- Fills the triangle at the top of the rear wall in a pitched-roof log store. It shows from the front.
- Datum: centreline and ground.
- The wall boards below end at 1,587 mm.
- The roof's underside peaks at 1,752.9 mm and falls at 37° both ways.
- A ridge bar ends against the front face. Two rafters lie against the rear face, 18 mm behind the bar's end; their top edges meet at 1,798 mm and they are 95 mm deep.
- A 10 mm dowel at 1,728 mm and a 6 mm screw at 1,705 mm, both on the centreline, join rafters and bar through this piece. The dowel carries about 200 N under snow.
- Sheltered from direct rain, but damp.
- One a shelter, 400 a year.

The space is a triangle about 435 mm wide and 165 mm high. With the grain upright it would need several boards side by side. With the grain lying, one pine board 160 mm high fills it, cut by two 37° mitres. Its foot is at 1,588 mm, and the mitres stay 1 mm below the roof, measured upright. The tip ends in a flat about 10 mm wide, which avoids a fragile point.

Thickness is 18 mm, the distance between ridge bar and rafters. A 10.1 mm hole lets the dowel through and a plain 6.5 mm hole the screw. Even if the board took the dowel's whole 200 N, the bearing stress would be 200 / (10 × 18) = 1.1 MPa.

Four 4.5 mm holes, 79 and 137 mm either side of the centre, are countersunk from inside and lead into the rafters. The board is stained before it is fitted.

The model, in FreeCAD:

```python
"""Gable board. The origin is on the centreline at mid-height and mid-thickness, 1668 mm above ground; -y is the front."""

import FreeCAD as App
import Part
from FreeCAD import Vector
from math import cos, radians, tan

WIDTH = 910
CLAD = 18  # thickness of this board and the wall boards below
EASE = 2  # radius on the long edges of planed stock
PLAY = 1
PITCH, APEX = 37, 1798
COS, TAN = cos(radians(PITCH)), tan(radians(PITCH))
UPSTAND = 4  # rafters' top edges above the roof's outer face
STRIP_T = 12
DRAIN = 4
MEMBRANE_T = 1
SARK_T = 15
SARK_TOP = UPSTAND + STRIP_T + DRAIN + MEMBRANE_T
SOFFIT = SARK_TOP + SARK_T
SOFFIT_Z = APEX - SOFFIT / COS
RIDGE_SCREW_Z = 1705
RIDGE_DOWEL_Z = 1728
BACK_PITCH = 108
BACK_X = [(k + 0.5) * BACK_PITCH for k in range(4)]
BACK_APEX = SOFFIT_Z - PLAY
GABLE_H, GABLE_Z = 160, 1668
FRAME_SCREW = (6, 120)
CLAD_SCREW = (4, 50)
DOWEL = (10, 60)
GLUE = 0.1
BACK_PAIR = (-25, 25)
ON_TIE_Z = 1500
ON_RAFTER_DEPTH = 68
BOTH = (-1, 1)

GABLE_RISE, GABLE_FOOT = BACK_APEX - GABLE_Z, GABLE_Z - GABLE_H / 2
COLUMNS = [x + n for x in BACK_X for n in BACK_PAIR][:-1]
ON_GABLE = [(x, ON_TIE_Z) for x in COLUMNS[:4]] + [(x, APEX - ON_RAFTER_DEPTH / COS - x * TAN) for x in COLUMNS[1:3] + COLUMNS[4:]]
GABLE_HOLES = [(e * x, z - GABLE_Z) for e in BOTH for x, z in ON_GABLE if z > GABLE_FOOT]

# Roof slopes, carried down past the foot of the board
half_span = (GABLE_RISE + GABLE_H) / TAN
outline = Part.makePolygon([
    Vector(-half_span, -CLAD, -GABLE_H),
    Vector(half_span, -CLAD, -GABLE_H),
    Vector(0, -CLAD, GABLE_RISE),
    Vector(-half_span, -CLAD, -GABLE_H),
])
gable = Part.Face(outline).extrude(Vector(0, 2 * CLAD, 0))

board = Part.makeBox(WIDTH, CLAD, GABLE_H, Vector(-WIDTH / 2, -CLAD / 2, -GABLE_H / 2))
long_edges = [e for e in board.Edges if e.BoundBox.XLength > WIDTH / 2]
board = board.makeFillet(EASE, long_edges).common(gable)


def drill(x, z, diameter):
    return Part.makeCylinder(diameter / 2, 2 * CLAD, Vector(x, -CLAD, z), Vector(0, 1, 0))


holes = [
    drill(0, RIDGE_SCREW_Z - GABLE_Z, FRAME_SCREW[0] + 0.5),
    drill(0, RIDGE_DOWEL_Z - GABLE_Z, DOWEL[0] + GLUE),
]
countersinks = []
for x, z in GABLE_HOLES:
    holes.append(drill(x, z, CLAD_SCREW[0] + 0.5))
    countersinks.append(Part.makeCone(CLAD_SCREW[0], 0, CLAD_SCREW[0], Vector(x, -CLAD / 2, z), Vector(0, 1, 0)))

result = board.cut(holes).cut(countersinks)
Part.show(result)
```
